This rail runs along the top edge of a small site vehicle's narrow nose. It ties the posts together, holds a side panel and carries a lifting point. We build 300 a year.

Measure from its rear end, which butts against a cross tube and is welded there. Two posts are welded under it: one 20 mm wide centred at 248 mm, one 40 mm wide centred at 475 mm. Its front end must be flush with the second post's front face. The lifting boss stands on top at 412 mm, with its foot 20 mm above the post tops. The posts are 20 mm deep across the rail.

The panel lies flat on the outer side, with M4 screws at 418 and 475 mm, at mid height. Nobody can reach behind them. In a crane sling, the boss may pull up with 600 N.

A 20 x 20 x 2 mm S235 box tube fills the height between posts and boss, and gives the panel a flat side. Sawn to 495 mm, it ends flush with the front post.

The lifting boss sits between the two posts, 164 mm from one and 63 mm from the other. With 600 N the bending moment is 600 x 164 x 63 / 227 = 27 N m. The tube's section modulus is a little under 790 mm³, so the stress is about 35 to 40 MPa, which leaves room for a jerk of the crane.

A 2 mm wall would hold fewer than three turns of an M4 thread. The outer wall therefore has two 6 mm holes for blind rivet nuts, which are set from outside. They lie at mid height, where bending stress is lowest. The other walls stay whole.

The model, in CadQuery:

```python
"""Nose rail."""

import cadquery as cq

RAIL = 20
BEAM = 40
WALL = 2
TUBE_R = 3
RIVET_NUT_D = 6
BOX_X = 205
NECK_X = 443
RAIL_Z = 480
WAIST_POST_X = NECK_X + RAIL / 2
NECK_SCREW_Z = 245
NECK_SCREW_X = 623
BULKHEAD_SCREW_Z = 318
WHEELBASE = 680
NECK_SCREWS = [(WAIST_POST_X, NECK_SCREW_Z), (NECK_SCREW_X, RAIL_Z), (WHEELBASE, BULKHEAD_SCREW_Z), (WHEELBASE, RAIL_Z)]

long = WHEELBASE + BEAM / 2 - BOX_X
nuts = [x - BOX_X for x, z in NECK_SCREWS if z == RAIL_Z]

bore = (
    cq.Workplane("YZ")
    .rect(RAIL - 2 * WALL, RAIL - 2 * WALL)
    .extrude(long)
    .edges("|X")
    .fillet(TUBE_R - WALL)
)
nut_holes = (
    cq.Workplane("XZ", origin=(0, RAIL / 2, 0))
    .pushPoints([(x, 0) for x in nuts])
    .circle(RIVET_NUT_D / 2)
    .extrude(WALL)
)
tube = (
    cq.Workplane("YZ")
    .rect(RAIL, RAIL)
    .extrude(long)
    .edges("|X")
    .fillet(TUBE_R)
    .cut(bore)
    .cut(nut_holes)
)

result = tube
```
